Two equal toothed pulleys link a motor to a ball screw at 1:1, on shafts 66 mm apart. The belt is AT3, 3 mm pitch, 67 teeth, 16 mm wide, and a roller on its back needs about 3 mm of slack to take up. Each pulley is gripped by a slit sleeve that tapers from 14 to 12.2 mm over 13 mm and ends in an M12 x 1 thread; screwing it in closes it on the shaft, so the pulley must be held by a spanner meanwhile. Two pressed-on flanges of 17 mm bore, 1.5 mm thick, guide the belt. Peak torque is 0.96 Nm at 3,000 rpm. The need is 1,000 a year.

The belt's length fixes the teeth: 201 mm less twice 66 leaves 69 mm for the two half turns. With 22 teeth they take 66 mm, and 3 mm remain for the roller.

Aluminium bar with the teeth already in it is sawn and turned, so no teeth need cutting. The toothed part is 17 mm long for the 16 mm belt. Either side of it the bar is turned to 17.06 mm, a press fit for the flanges. The bore follows the sleeve's taper down to 12 mm and continues as an M12 x 1 thread, so the sleeve centres the pulley as it grips. Two flats 15 mm apart on the last 4 mm take the spanner and leave 1.5 mm over the thread. The teeth can stay bare aluminium, as peak pull is only 0.96 / 0.0105 = 91 N.

The model, in build123d:

```python
"""Pulley."""

from functools import cache
from math import radians, tan
from build123d import *

EDGE = 0.3
PULLEY_TEETH = 22
PULLEY_D = 20.6
PULLEY_L = 24.5
TEETH_L = 17
GROOVE_FLOOR, GROOVE_DEPTH, GROOVE_ANGLE = 1.45, 1.05, 25
PULLEY_HUB_D, PULLEY_AF, PULLEY_FLAT_L = 17, 15, 4
FLANGE_T = 1.5
FLANGE_PRESS = 0.06
TAPER_BIG = 14
TAPER_SMALL = 12.2
TAPER_L = 13
TAPER_THREAD = 12
TAPER_SEAT_L = TAPER_L * (TAPER_BIG - TAPER_THREAD) / (TAPER_BIG - TAPER_SMALL)


def half_section(*corners):
    """Half a section about Z through corners (diameter, z) or (diameter, z, chamfer)."""
    spots = [Vector(corner[0] / 2, corner[1]) for corner in corners]
    points = []
    for i, (corner, spot) in enumerate(zip(corners, spots)):
        neighbours = (spots[i - 1], spots[(i + 1) % len(spots)])
        points += [spot + (n - spot).normalized() * corner[2] for n in neighbours] if len(corner) > 2 else [spot]
    with BuildSketch(Plane.XZ) as section:
        with BuildLine():
            Polyline(*points, close=True)
        make_face()
    return section.sketch


def beside_flats(across_flats, z):
    """What two spanner flats take off a round."""
    with BuildSketch(Plane.XY.offset(z)) as outline:
        with GridLocations(2 * across_flats, 0, 2, 1):
            Rectangle(across_flats, 2 * across_flats)
    return outline.sketch


def pulley_section():
    mouth = GROOVE_FLOOR / 2 + 2 * GROOVE_DEPTH * tan(radians(GROOVE_ANGLE))
    with BuildSketch() as section:
        Circle(PULLEY_D / 2)
        with PolarLocations(PULLEY_D / 2 - GROOVE_DEPTH, PULLEY_TEETH):
            Polygon((0, -GROOVE_FLOOR / 2), (2 * GROOVE_DEPTH, -mouth), (2 * GROOVE_DEPTH, mouth), (0, GROOVE_FLOOR / 2), align=None, mode=Mode.SUBTRACT)
    return section.sketch


@cache
def make_pulley():
    hub = PULLEY_HUB_D + FLANGE_PRESS
    with BuildPart() as pulley:
        extrude(Pos(0, 0, FLANGE_T) * pulley_section(), TEETH_L)
        revolve(half_section((0, 0), (hub, 0, EDGE), (hub, PULLEY_L, EDGE), (0, PULLEY_L)), Axis.Z)
        revolve(half_section(
            (0, 0), (TAPER_BIG, 0), (TAPER_THREAD, TAPER_SEAT_L), (TAPER_THREAD, PULLEY_L), (0, PULLEY_L)), Axis.Z, mode=Mode.SUBTRACT)
        extrude(beside_flats(PULLEY_AF, PULLEY_L), -PULLEY_FLAT_L, mode=Mode.SUBTRACT)
    return pulley.part


result = make_pulley()
```
